This is the body of a clamp that holds a TIG torch by its handle. Origin on the tilt hinge, whose axis is x; the handle lies along y; points are (x, z) in mm.

- Hinge: a post's knuckle, 17 in diameter and 9.3 wide, on an M5 x 25 bolt with an 8 mm head. A knob tightens it.
- Handles: 20 to 32 in diameter, centred from (-0.6, 57.6) to (5.5, 60.8), on a rubber lining 2 thick and 25 wide.
- Moving jaw: its leg is 25 wide and turns on a 3 mm rivet at (9.7, 23.2), with a 6 mm boss radius. It opens 37° toward +x.
- Draw rod: M4, from (7.5, 42), falling 20° toward -x. It swings 9.5° as the jaw opens. Its 18 mm washer bears 27.5 along it.

Torch and lead weigh 5 N. It must insulate. Ten a year.

One piece must combine a fork, a saddle, two cheeks and a sloping rod passage. At ten a year I print it in PA12 powder, which insulates and needs no tool for these undercuts.

The saddle is a 120° vee with a 6 mm root radius. A handle of any size in the range touches it on two lines, and the moving jaw presses it home. The vee is sunk between rims in a body 31 mm wide. Its 25.4 mm width keeps the lining from creeping sideways.

The same width between the cheeks passes the 25 mm leg and leaves 2.8 mm of cheek on each side for the rivet.

Below, two 4 mm ears stand 9.5 mm apart. The knuckle turns freely until the knob draws them in. A hexagonal pocket, 2 mm deep, stops the bolt from turning.

The rod's passage widens inward as a cone, so the rod can swing. A flat seat takes the washer.

The part in CadQuery (millimetres):

```python
"""Fixed clamp jaw."""

import math
import cadquery as cq

M5 = (5, 0.8, 4.2)
KNUCKLE_D = 17
KNUCKLE_W = 9.5
FORK_W = 17.5
HINGE_BOLT_SUNK = 2
CLAMP_W, CLAMP_LEG_W, CLAMP_BASE, CLAMP_EDGE = 31, 25, 14.5, 2.2
CLAMP_BACK = [(-14, CLAMP_BASE), (-18.3, 28), (-21, 44), (-21.8, 56), (-20.8, 68.5)]
CLAMP_TIP = [(-16.5, 73), (-11.7, 69.5)]
SADDLE, SADDLE_R, SADDLE_END = (9.6, 63), 22, 235
VEE_AT = 208
VEE_HALF = 30
VEE_R = 6
CLAMP_CHEEK = [(4, 38.3), (17, 30.5), (19, 26.5), (17.3, 22.8), (8.5, CLAMP_BASE)]
CLAMP_POCKET = [(-3, 50), (-3, 30), (1, 16.5), (8.5, 16.5), (8.5, 12), (25, 12), (25, 50)]
PIVOT = (9.7, 23.2)
PIVOT_HOLE = 3.2
LEG_PLAY = 0.2
BARREL = (7.5, 42)
ROD_SLOPE = 20
ROD_WAY = 6
ROD_DIP = 9.5
CAM_SEAT = 27.5
CAM_WASHER_D = 18
PRINT_PLAY = 0.3


def polar(r, angle, centre=(0, 0)):
    return centre[0] + r * math.cos(math.radians(angle)), centre[1] + r * math.sin(math.radians(angle))


ROD_LINE = cq.Location((BARREL[0], 0, BARREL[1]), (0, 1, 0), -ROD_SLOPE)  # from (7.5, 42), x runs up along the draw rod's line, away from the washer
VEE = polar((SADDLE_R - VEE_R) / math.cos(math.radians(VEE_HALF)), VEE_AT, SADDLE)  # the centre of its root

saddle_end, (cheek, *nose, foot) = polar(SADDLE_R, SADDLE_END, SADDLE), CLAMP_CHEEK
saddle_top = polar(SADDLE_R, 180 - math.degrees(math.asin((CLAMP_TIP[1][1] - SADDLE[1]) / SADDLE_R)), SADDLE)
jaw = (
    cq.Workplane("XZ")
    .moveTo(*CLAMP_BACK[0])
    .spline(CLAMP_BACK[1:], includeCurrent=True)
    .threePointArc(CLAMP_TIP[0], saddle_top)
    .threePointArc(polar(SADDLE_R, 200, SADDLE), saddle_end)
    .lineTo(*cheek)
    .lineTo(*nose[0])
    .threePointArc(nose[1], nose[2])
    .lineTo(*foot)
    .close()
    .extrude(CLAMP_W / 2, both=True)
    .faces("|Y")
    .edges()
    .fillet(CLAMP_EDGE)
)

pocket = cq.Workplane("XZ").polyline(CLAMP_POCKET).close().extrude(CLAMP_LEG_W / 2 + LEG_PLAY, both=True)
vee = (
    cq.Workplane("XZ")
    .moveTo(*polar(VEE_R, VEE_AT - VEE_HALF, VEE))
    .threePointArc(polar(VEE_R, VEE_AT, VEE), polar(VEE_R, VEE_AT + VEE_HALF, VEE))
    .lineTo(*polar(SADDLE_R, VEE_AT + VEE_HALF, SADDLE))
    .lineTo(*SADDLE)
    .lineTo(*polar(SADDLE_R, VEE_AT - VEE_HALF, SADDLE))
    .close()
    .extrude(CLAMP_LEG_W / 2 + LEG_PLAY, both=True)
)
jaw = jaw.cut(pocket).cut(vee)

knuckle = (
    cq.Workplane("YZ")
    .moveTo(-KNUCKLE_D / 2, CLAMP_BASE + 1)
    .lineTo(-KNUCKLE_D / 2, 0)
    .threePointArc((0, -KNUCKLE_D / 2), (KNUCKLE_D / 2, 0))
    .lineTo(KNUCKLE_D / 2, CLAMP_BASE + 1)
    .close()
    .extrude(FORK_W / 2, both=True)
)
fork_slot = cq.Workplane("XY", origin=(0, 0, KNUCKLE_D / 2 + 2.5 - 2 * KNUCKLE_D)).box(
    KNUCKLE_W, CLAMP_W, 2 * KNUCKLE_D, centered=(True, True, False)
)
jaw = jaw.union(knuckle).cut(fork_slot)

hinge_hole = cq.Workplane("YZ").circle((M5[0] + PRINT_PLAY) / 2).extrude(FORK_W, both=True)
hinge_head = (
    cq.Workplane("YZ", origin=(FORK_W / 2, 0, 0))
    .polygon(6, (8 + PRINT_PLAY) / math.cos(math.radians(30)))
    .extrude(-HINGE_BOLT_SUNK)
)
pivot_hole = cq.Workplane("XZ").center(*PIVOT).circle(PIVOT_HOLE / 2).extrude(CLAMP_W, both=True)
jaw = jaw.cut(hinge_hole).cut(hinge_head).cut(pivot_hole)

washer_seat = cq.Workplane("YZ", origin=(-CAM_SEAT, 0, 0)).circle(CAM_WASHER_D / 2 + 1).extrude(-CAM_SEAT)
jaw = jaw.cut(cq.Workplane(obj=washer_seat.val().moved(ROD_LINE)))

rod_way = cq.Solid.makeCone(ROD_WAY / 2, ROD_WAY, CAM_SEAT, cq.Vector(-1, 0, 0), cq.Vector(1, 0, 0))
rod_swing = ROD_LINE * cq.Location((-CAM_SEAT, 0, 0), (0, 1, 0), ROD_DIP / 2)
jaw = jaw.cut(cq.Workplane(obj=rod_way.moved(rod_swing)))  # the rod swings as the jaw opens

scoop = cq.Workplane("XY", origin=(CLAMP_BACK[2][0] - 15, 0, CLAMP_BACK[2][1] - 3)).sphere(17.5)
jaw = jaw.cut(scoop)  # scoop over the washer

result = jaw
```
